Background: three joints of a small robot arm turn on a hollow axle that is fixed to one link and runs in the next link's housing. Datum: the housing's face at z = 0, z into the housing.

1. The fixed link has a flat face at z = -6 with a 20 mm bore and four M3 threads on a 38 mm circle.
2. On the axle, in order: bearing 6805 (bore 25) from 1.5 to 8.5; a pulley hub from 6 to 20, bore 20.02, whose 24.98 mm spigot enters that bearing; bearing 6804 (bore 20) from 20 to 27; a 2 mm spacer; a KM4 nut, M20 × 1, 6 mm thick.
3. The hub has a 3 mm keyway to radius 11.4. It stands midway between two of the link's threads, which sets where the pulley's stops lie.
4. Peak torque 6 N m, bending 4 N m.
5. A cable bundle 13.2 mm across passes through.
6. Six a year.

Both bearings must run on one axis, so their seats, the bore and the thread are turned in one chucking from 6061-T6 bar, then anodised. A 14 mm bore lets the bundle through and leaves a 3 mm wall at the 20 mm seat. There 4 N m bends with 4,000 / 597 = 6.7 MPa.

A 5 mm flange, 50 mm across, lies on the link, with a 19.8 mm spigot to centre it and sunk screws that stay clear of the housing. A 28.5 mm shoulder touches only the first bearing's inner ring. The 25 mm seat stops at z = 5.8, just before the hub, so the nut clamps rings and hub and never jams on the step.

The keyseat is 10 mm long and 1.8 mm deep. At 6 N m its side sees 600 N on 7 × 1.8 mm, or 48 MPa. A relief of 18.6 mm lets the thread run out under the second bearing's end.

The part in CadQuery (millimetres):

```python
"""Joint axle."""

import cadquery as cq

KEY_GRIP = 0.02  # a keyseat is P9
CLEAR = {1.6: 1.8, 2: 2.4, 2.5: 2.9, 3: 3.4, 4: 4.5, 5: 5.5}
SINK_D = 6.8
LIP = 1.5
FLANGE_D, FLANGE_Z, FLANGE_PCD, PILOT_D, PILOT_LENGTH = 50, (-6, -1), 38, 20, 2
AXLE_BORE, AXLE_END, AXLE_STEP = 14, 35.5, 5.8
AXLE_RELIEF = (18.6, 26, 28)  # diameter, from, to; M20 x 1 beyond it
AXLE_KEY = (3, 9, 19, 8.2)


def turned(profile):
    return cq.Workplane("XZ").polyline(profile).close().revolve(360, (0, 0, 0), (0, 1, 0))


def key_bar(width, start, end, floor):
    """The seat of a parallel key with round ends, on +x."""
    across = width - KEY_GRIP
    return (
        cq.Workplane("YZ", origin=(floor, 0, (start + end) / 2))
        .slot2D(end - start - width + across, across, 90)
        .extrude(width)
    )


AXLE_OUTSIDE = [
    (PILOT_D / 2 - 0.6, FLANGE_Z[0] - PILOT_LENGTH),
    (PILOT_D / 2 - 0.1, FLANGE_Z[0] - PILOT_LENGTH + 0.5),
    (PILOT_D / 2 - 0.1, FLANGE_Z[0]),
    (FLANGE_D / 2 - 0.3, FLANGE_Z[0]),
    (FLANGE_D / 2, FLANGE_Z[0] + 0.3),
    (FLANGE_D / 2, FLANGE_Z[1] - 0.3),
    (FLANGE_D / 2 - 0.3, FLANGE_Z[1]),
    (14.25, FLANGE_Z[1]),
    (14.25, LIP),
    (12.5, LIP),
    (12.5, AXLE_STEP - 0.5),
    (12, AXLE_STEP),
    (10, AXLE_STEP),
    (10, AXLE_END - 0.8),
    (9.2, AXLE_END),
]

first = AXLE_OUTSIDE[0][1]
bore, lead = AXLE_BORE / 2, 0.8
d, z0, z1 = AXLE_RELIEF

axle = (
    turned([
        (bore, first + lead),
        (bore + lead, first),
        *AXLE_OUTSIDE,
        (bore + lead, AXLE_END),
        (bore, AXLE_END - lead),
    ])
    .cut(turned([(d / 2, z0), (11, z0), (11, z1), (d / 2, z1)]))
    .cut(key_bar(*AXLE_KEY))
    .copyWorkplane(cq.Workplane("XY", origin=(0, 0, FLANGE_Z[1])))
    .polarArray(FLANGE_PCD / 2, 45, 360, 4)
    .cskHole(CLEAR[3], SINK_D, 90)
)

result = axle
```
